This bracket fixes a servo motor to its machine and holds the front bearing; 20,000 are needed a year. Stations run rearward from the mounting face; places (x, y) are from the shaft's axis, x to the right and y up, seen from the rear. The machine offers an 80 mm square face, a 70 mm bore for a pilot 3 mm high, and M6 threads on the diagonals of a 90 mm circle; the 10 mm screw heads enter from behind. The bearing, 42 across, lies from 2.5 to 14.5 mm. It arrives from the rear with a 64 mm retaining plate, 3 mm thick, behind it, which has three M3 threads on a 56 mm circle. A 19.9 mm shaft collar passes through, and a 27 mm circlip turns from 1.3 mm to the bearing. At 15 mm the frame begins, 80 across its 50 mm wide flats, with a 70 H7 bore, a 70 x 1 O-ring, a 2 mm dowel at (-9.5, -37) and M4 tie screws at (-20, 35) and its quarter turns, reaching to 9 mm; the stator inside it begins at 18.4 mm. The bearing brings 531 N radially and 187 N axially, the frame 7.16 N m.

The screw heads come from behind, so the flange, 8 mm thick, has an open relief with a 7 mm root at each corner. A380 die casting suits this shape, since every pocket opens forward or rearward.

The retaining plate ends at 17.5 mm, and the 0.9 mm between it and the stator is too little for screw heads, so its screws enter from the front. Their heads sit in a ring groove 3.5 mm deep, below the mounting face. The lugs under the plate are faced at 14.35 mm. The bearing therefore stands 0.15 mm proud, and the plate clamps it rather than the casting.

The bearing seat and the 69.95 mm spigot for the frame both open rearward, so one turning set-up can cut them. The pilot is turned from the front. A 20.6 mm hole leaves 0.35 mm round the shaft collar. The M4 threads are 7.5 mm long and take 6 mm of screw. Cores hollow the corners of the flats, which would otherwise be thick lumps.

CAD program (CadQuery, mm):

```python
"""Front bracket."""

import math
import cadquery as cq

FLANGE, FLANGE_T, FLANGE_R = 80, 8, 6  # 80 mm servo flange
FLANGE_EDGE, FLANGE_ROOT_R = 0.4, 1.2  # broken edges of its face, and the blend into the body behind it
PILOT_D, PILOT_H, PILOT_BORE = 69.98, 3, 66  # pilot 70 h7
MOUNT_PCD, MOUNT_HOLE = 90, 7  # four M6 screws of the machine
GROOVE_DEPTH, NOSE_D, NOSE_H, NOSE_HOLE = 3.5, 48, 2, 20.6  # ring groove and bearing boss in the flange
NOSE_FACE_D, NOSE_STEP, NOSE_R = 42, 0.4, 2  # the boss's raised face and rounded shoulder
SIDE_W, RELIEF_R = 50, 7  # flat sides, and the root of the four reliefs between them
FRAME_AT = 15
DRAFT = 1.2
CAST_R = 0.8
TIE_XY = (-20, 35)
STOCK = 0.5
LEAD_IN = 0.3
SPIGOT_D = 69.95
SPIGOT_BORE = 67
SPIGOT_H = 2.5
DOWEL_XY = (-9.5, -37)
DOWEL_D = 2
DOWEL_DEPTH = 3.5
RAIL_WALL, RAIL_R, RAIL_TAIL, CORE_DRAFT = 1.8, 37.2, 14.5, 2.2  # pockets that keep the rails' corners from being solid
TAP_LEAD, SIDE_PIN, SIDE_PIN_XY = 2.8, 3.4, (14.2, 36.2)  # at a tapped corner: the cored lead, and a pin beside its boss
TIE_THREAD = 7.5
CLEAR = {2: 2.4, 2.5: 2.9, 3: 3.4, 4: 4.5}  # clearance holes
PITCH = {2: 0.4, 2.5: 0.45, 3: 0.5, 4: 0.7}
FRONT_BEARING, FRONT_BEARING_AT = (20, 42, 12, 27), 2.5  # 6004: bore, outside, width, inner ring
RETAINER_AT = FRONT_BEARING_AT + FRONT_BEARING[2]
RETAINER_D = 64
RETAINER_PCD = 56
LUG_AT = RETAINER_AT - 0.15  # the outer ring stands proud of the bracket, so the retainer clamps it
BRAKE_D = 66


def polar(radius, angle):
    return radius * math.cos(math.radians(angle)), radius * math.sin(math.radians(angle))


def pinwheel(x, y):
    return [(x, y), (-y, x), (-x, -y), (y, -x)]


def three(pcd, angle):
    return [polar(pcd / 2, angle + 120 * k) for k in range(3)]


def rounded_outline(points):
    """A sketch through corners (u, v), or (u, v, radius) where they are rounded."""
    corners = [p[:2] for p in points]
    sketch = cq.Sketch().polygon([*corners, corners[0]])
    for u, v, radius in (p for p in points if len(p) == 3):
        sketch = sketch.reset().vertices(cq.selectors.NearestToPointSelector((u, v, 0))).fillet(radius)
    return sketch.reset()


def turned(points):
    """Corners (radius, z), revolved about z."""
    return cq.Workplane("XZ").placeSketch(rounded_outline(points)).revolve(360, (0, 0, 0), (0, 1, 0))


def rounded_square(size, radius, centre=0):
    return cq.Sketch().push([(centre, centre)]).rect(size, size).reset().vertices().fillet(radius).reset()


def drafted(sections):
    """A solid between two sketches, given as (z, sketch)."""
    placed = [sketch.moved(cq.Location((0, 0, z))) for z, sketch in sections]
    return cq.Workplane("XY").placeSketch(*placed).loft(ruled=True)


def lean(length, draft):
    return abs(length) * math.tan(math.radians(draft))


def rail_core(face, depth, step=0):
    """The core that hollows a rail's corner, outside the O-ring; it reaches down from its face."""
    sections = []
    for z, inset in ((face, 0), (face - depth, lean(depth, CORE_DRAFT))):
        wall, tail = RAIL_WALL + step + inset, RAIL_TAIL + step + inset
        section = (
            cq.Sketch()
            .push([((tail + SIDE_W / 2 - wall) / 2, (FLANGE / 2 - wall) / 2)])
            .rect(SIDE_W / 2 - wall - tail, FLANGE / 2 - wall)
            .reset()
            .circle(RAIL_R + inset, mode="s")
            .reset()
            .vertices()
            .fillet(1.5 - inset)
            .reset()
        )
        sections.append((z, section))
    return drafted(sections).faces("<Z").edges().fillet(0.55)


def core_pin(d, depth):
    """A tapered pin of the die, from z = 0 down."""
    return turned([(0, 0), (d / 2, 0), (d / 2 - lean(depth, CORE_DRAFT), -depth, 0.6), (0, -depth)])


def blind_hole(d, depth, drill, deeper):
    """A hole from z = 0 down; under a thread or a reamed length the drill goes deeper, and ends in its point."""
    point = drill / 2 / math.tan(math.radians(70))
    return turned([(0, 0), (d / 2, 0), (d / 2, -depth), (drill / 2, -depth), (drill / 2, -depth - deeper), (0, -depth - deeper - point)])


def tapped_hole(d, depth):
    return blind_hole(d, depth, d - PITCH[d], 3 * PITCH[d])


def dowel_hole():
    return blind_hole(DOWEL_D, DOWEL_DEPTH, DOWEL_D - 0.1, 1)


def spigot_cut(face, way, height=SPIGOT_H):
    """Turned contour of a spigot and its seating face; way is +1 toward the rear."""
    r, tip = SPIGOT_D / 2, face + way * height
    return [(BRAKE_D / 2 - 1, tip), (r - LEAD_IN, tip), (r, tip - way * LEAD_IN), (r, face), (FLANGE * 0.61, face)]


def beyond(contour, z):
    """What the lathe takes off: all between a contour and the level z."""
    return turned([*contour, (contour[-1][0], z), (contour[0][0], z)])


FRONT_WEB, FRONT_SHOULDER_D, FRONT_FLOOR, FRONT_BOSS_D = 7, 37, 0.5, 49  # inside the front bracket
RETAINER_ROOM = RETAINER_D / 2 + 0.5  # radius out to which its lugs are faced
PILOT_CUT = [(PILOT_BORE / 2 - 1, -PILOT_H), (PILOT_D / 2 - LEAD_IN, -PILOT_H), (PILOT_D / 2, LEAD_IN - PILOT_H), (PILOT_D / 2, 0), (FLANGE * 0.71, 0)]
FRONT_SEAT_CUT = [
    (FRONT_BEARING[1] / 2 + LEAD_IN, LUG_AT), (FRONT_BEARING[1] / 2, LUG_AT - LEAD_IN), (FRONT_BEARING[1] / 2, FRONT_BEARING_AT),
    (FRONT_SHOULDER_D / 2, FRONT_BEARING_AT), (FRONT_SHOULDER_D / 2, FRONT_FLOOR), (NOSE_HOLE / 2, FRONT_FLOOR), (NOSE_HOLE / 2, -NOSE_H - 1)]


def front_bracket_cores():
    face = FRAME_AT + STOCK
    rail = rail_core(face, face - 2.5, 0.3)
    cores = [rail.rotate((0, 0, 0), (0, 0, 1), 90 * k) for k in range(4)]
    cores += [core_pin(TAP_LEAD, TIE_THREAD + 2.5).translate((x, y, face)) for x, y in pinwheel(*TIE_XY)]
    cores += [core_pin(SIDE_PIN, 11).translate((x, y, face)) for x, y in pinwheel(-SIDE_PIN_XY[0], SIDE_PIN_XY[1])]
    cores += [core_pin(MOUNT_HOLE - 0.5, FLANGE_T - 0.7).translate((x, y, FLANGE_T)) for x, y in pinwheel(*polar(MOUNT_PCD / 2, 45))]
    return cores


def corner_relief():
    """What one relief takes from the front bracket; its walls blend into the back of the flange."""
    sections = []
    for z in (FLANGE_T, FRAME_AT + 2 * STOCK):
        inset = lean(z + STOCK, DRAFT)
        sections.append((z, rounded_square(FLANGE / 2, RELIEF_R + inset, SIDE_W / 2 - inset + FLANGE / 4)))
    return drafted(sections).faces("<Z").edges().fillet(FLANGE_ROOT_R)


def retainer_rib(width, angle):
    """A drafted block from the bearing boss out to the spigot."""
    height = RETAINER_AT + STOCK - FRONT_WEB
    inset = lean(height, 3.5)
    return (
        cq.Workplane("XZ", origin=(RETAINER_PCD / 2 + 0.5, 0, FRONT_WEB + height / 2))
        .wedge(11, height, width, inset, inset, 11 - inset, width - inset)
        .rotate((0, 0, 0), (0, 0, 1), angle)
    )


def flange_blank():
    """The drafted square block; its -x side and the corner between -x and +y are spline faces."""
    inset = lean(FRAME_AT + 2 * STOCK, DRAFT)
    block = drafted([
        (-STOCK, rounded_square(FLANGE, FLANGE_R)),
        (FRAME_AT + STOCK, rounded_square(FLANGE - 2 * inset, FLANGE_R - inset)),
    ])
    faces = [
        face.transformGeometry(cq.Matrix())
        if face.Center().x < FLANGE_R - FLANGE / 2 and face.Center().y > -FLANGE / 4
        else face
        for face in block.faces().vals()
    ]
    return cq.Workplane(obj=cq.Solid.makeSolid(cq.Shell.makeShell(faces)))


def front_bracket_casting():
    ring_out, ring_in, seat, top = PILOT_D / 2 + STOCK, PILOT_BORE / 2, FRONT_BEARING[1] / 2 - STOCK, FRAME_AT + SPIGOT_H + STOCK
    casting = flange_blank()
    relief = corner_relief()
    for k in range(4):
        casting = casting.cut(relief.rotate((0, 0, 0), (0, 0, 1), 90 * k))
    # outer rims of the reliefs
    casting = casting.edges().filter(
        lambda e: FLANGE_T - 0.1 < e.Center().z < FRAME_AT
        and max(abs(e.Center().x), abs(e.Center().y)) > FLANGE / 2 - FLANGE_R / 2
    ).fillet(CAST_R)
    casting = casting.union(turned([(0, -PILOT_H - STOCK), (ring_out - 0.15, -PILOT_H - STOCK), (ring_out, -STOCK), (ring_out, FRAME_AT + STOCK), (ring_out - 0.15, top), (0, top)]))
    # ring groove and nose
    casting = casting.cut(turned([
        (0, -4), (ring_in + 0.05, -4), (ring_in - 0.45, GROOVE_DEPTH, 1), (NOSE_D / 2 + 0.4, GROOVE_DEPTH, 0.8), (NOSE_D / 2, NOSE_STEP - NOSE_H, NOSE_R),
        (NOSE_FACE_D / 2 + NOSE_STEP, NOSE_STEP - NOSE_H), (NOSE_FACE_D / 2, -NOSE_H), (0, -NOSE_H)]))
    # pocket round the bearing boss, and the cored seat
    casting = casting.cut(turned([
        (0, top), (SPIGOT_BORE / 2, top), (SPIGOT_BORE / 2 - 0.6, FRONT_WEB, 1.5), (FRONT_BOSS_D / 2 + 0.5, FRONT_WEB, 1.5), (FRONT_BOSS_D / 2, RETAINER_AT + STOCK),
        (seat + 0.2, RETAINER_AT + STOCK), (seat - 0.4, FRONT_BEARING_AT + STOCK, 0.8), (FRONT_SHOULDER_D / 2 - 0.4, FRONT_BEARING_AT + STOCK), (FRONT_SHOULDER_D / 2 - 0.6, FRONT_FLOOR + STOCK, 0.8),
        (NOSE_HOLE / 2 - 0.4, FRONT_FLOOR + STOCK), (NOSE_HOLE / 2 - 0.7, -NOSE_H), (0, -NOSE_H)]))
    # three lugs for the retainer's screws, three ribs between them
    for k in range(3):
        casting = casting.union(retainer_rib(7.5, 90 + 120 * k)).union(retainer_rib(3.5, 30 + 120 * k))
    # their roots; the fillet runs on from the pocket's floor up both walls
    casting = casting.edges("%LINE").filter(lambda e: abs(e.Center().z - FRONT_WEB) < 0.01).fillet(CAST_R)
    for core in front_bracket_cores():
        casting = casting.cut(core)
    return casting


bracket = (
    front_bracket_casting()
    .cut(beyond(PILOT_CUT, -5))
    .cut(beyond(spigot_cut(FRAME_AT, 1), 20))
    .cut(turned([(0, 20), (RETAINER_ROOM, 20), (RETAINER_ROOM, LUG_AT), *FRONT_SEAT_CUT, (0, -NOSE_H - 1)]))
)
above = cq.Workplane("XY", origin=(0, 0, 20))
bracket = bracket.copyWorkplane(above).pushPoints(pinwheel(*polar(MOUNT_PCD / 2, 45))).hole(MOUNT_HOLE)
# edges of the mounting face, outside the pilot
bracket = bracket.edges().filter(
    lambda e: abs(e.Center().z) < 0.01 and e.Center().Length > PILOT_D / 2 + 1
).chamfer(FLANGE_EDGE)
bracket = bracket.copyWorkplane(above).pushPoints(three(RETAINER_PCD, 90)).hole(CLEAR[3])
for x, y in pinwheel(*TIE_XY):
    bracket = bracket.cut(tapped_hole(4, TIE_THREAD).translate((x, y, FRAME_AT)))
bracket = bracket.cut(dowel_hole().translate((*DOWEL_XY, FRAME_AT)))

result = bracket
```
